Inside a drone's sealed battery, the main switch gives off 25 W, and this part must carry that heat from the circuit board out through the lid into the rotors' wash. With the datum on the board's top, at the middle of the switch, the heat is taken from a strip 10 mm wide and 100 mm long through a pad squeezed to 0.8 mm; M3 threads lie 24 mm to each side across the strip, and the rest of the board needs 6 mm of free height. The lid is 2.5 mm thick with its top 54.4 mm up, its opening over the strip is 100.6 × 37.6 mm and must be sealed against rain, and nothing may stand higher above the lid than the 30 mm carrying handle beside it. Air may reach 45 °C; 40,000 a year.

Heat has to climb about 50 mm and spread into air, always with the same section, so this is a 6061 extrusion sawn to 100 mm. It is drilled twice and anodised.

A keel 10 mm wide presses on the pad. The foot beside it stands 6 mm above the board, clear of the parts, and takes the two M3 screws on spacers.

A 6 mm web leads the heat up: 25 W × 0.04 m / (167 × 0.0006 m²) = 10 K between foot and head. Under the lid a ledge, 3 mm wider than the head on each side, gives the sealant a face along the opening's long sides. At the two ends the sealant fills a 0.3 mm gap.

Outside stand six fins, 2 mm thick and 20 mm high, with 5 mm gaps. Their sides make 0.024 m². With an assumed 50 W/m²K in the wash, they run about 21 K above the air. That figure needs a heat run.

The model, in CadQuery:

```python
"""Battery sink. It leads the main switch's 25 W out into the rotors' wash."""

import cadquery as cq


def both(size):
    return -size, size


WALL = 2.5  # mouldings
CLEAR = {2.9: 3.2, 3: 3.4, 3.5: 3.9, 4: 4.5, 4.2: 4.5, 5: 5.5, 6: 6.6}  # clearance holes
PACK_TOP = 102
BMS_Z = 46
SWITCH_Y = -80
SINK_LENGTH, SINK_KEEL, SINK_FOOT, SINK_HEAD, SINK_FINS, SINK_FIN = 100, 5, (28, 3), 18.5, 6, (2, 20)  # the main switch's heat sink
SINK_SCREWS = [(0, SWITCH_Y + y) for y in both(24)]
SINK_SPACER = (3.2, 6, 6)
SINK_GAP = 0.8
BOARD_T = 1.6


def sink_corners():
    """The heat sink's section (y, z), from the top of the battery board: keel, foot, web, the ledge under the lid, and fins outside it."""
    (foot, thick), (fin, high), under, top = SINK_FOOT, SINK_FIN, SINK_SPACER[2], PACK_TOP - BMS_Z - BOARD_T
    half = [(SINK_KEEL, SINK_GAP), (SINK_KEEL, under), (foot, under), (foot, under + thick), (3, under + thick), (3, top - WALL - thick),
            (SINK_HEAD + 3, top - WALL - thick), (SINK_HEAD + 3, top - WALL - 0.1), (SINK_HEAD, top - WALL - 0.1)]
    edges = [SINK_HEAD - k * (2 * SINK_HEAD - fin) / (SINK_FINS - 1) for k in range(SINK_FINS)]
    fins = [corner for y in edges for corner in ((y, top), (y, top + high), (y - fin, top + high), (y - fin, top))]
    return half + fins[1:-1] + [(-y, z) for y, z in half[::-1]]


def sink_holes():
    return [(x, y - SWITCH_Y) for x, y in SINK_SCREWS]


sink = cq.Workplane("YZ").polyline(sink_corners()).close().extrude(SINK_LENGTH / 2, both=True)
screws = (
    cq.Workplane("XY", origin=(0, 0, SINK_SPACER[2]))
    .pushPoints(sink_holes())
    .circle(CLEAR[3] / 2)
    .extrude(SINK_FOOT[1])
)

result = sink.cut(screws)
```
